On a one-handed toy remote, the thumb stick comes up through a wide hole in the front shell. Design the trim that narrows this hole and finishes its edge.

All heights are from the stick's pivot, on the stick's axis:
- The shell has a round recess, 24.8 mm in diameter, with its floor at 5.4 mm and the surrounding surface at 7.3 mm. A 22.4 mm hole goes on through the floor.
- The stick carries a dome of 10.5 mm radius about the pivot, and above it a head 13 mm across. The stick tilts 25 degrees on each of two axes. With both at their ends, the head's lower edge comes down to 8.3 mm.

The thumb brushes over the part all the time, and it must not come loose. We need 200,000 a year.

The ring stands on the 1.2 mm ledge that the shell leaves round its hole, and is glued there. It is moulded in ABS, which glues well and takes a clean edge.

Its outside diameter of 24.6 mm leaves 0.1 mm a side in the recess. It is 2.2 mm high, so its top stands 0.3 mm proud of the shell, at 7.6 mm over the pivot. With both tilts at their ends the head still clears it by at least 0.7 mm.

The opening is a rounded square of 19 mm with 7.5 mm corners. At the ring's foot the dome is 9.0 mm in radius, so the gap there is 0.5 mm at the flats. From a lip 1 mm high the inner face slopes up and outward to the rim, away from the moving stick. Chamfers of 0.3 mm at the outer edges ease it into the recess and leave nothing sharp for the thumb.

The model, in CadQuery:

```python
"""Stick bezel. Its axis is z; it stands on z = 0, the recess's floor, 5.4 over the stick's pivot.
HILL_Z and BEZEL_Z, the shell's surface and that floor, are counted from a plane 1.5 under the pivot."""

import cadquery as cq

HILL_Z = 8.8
BEZEL_D = 24.6
BEZEL_Z = 6.9
BEZEL_OPEN = 19

high = HILL_Z - BEZEL_Z
r = BEZEL_D / 2
part = (
    cq.Workplane("XZ")
    .polyline([(0, 0), (r - 0.3, 0), (r, 0.3), (r, high), (r - 0.3, high + 0.3), (r - 1, high + 0.3), (r - 1.4, high - 0.4), (BEZEL_OPEN / 2 - 0.2, 1), (0, 1)])
    .close()
    .revolve(360, (0, 0, 0), (0, 1, 0))
)
opening = cq.Workplane("XY").rect(BEZEL_OPEN, BEZEL_OPEN).extrude(5).edges("|Z").fillet(7.5)

result = part.cut(opening)
```
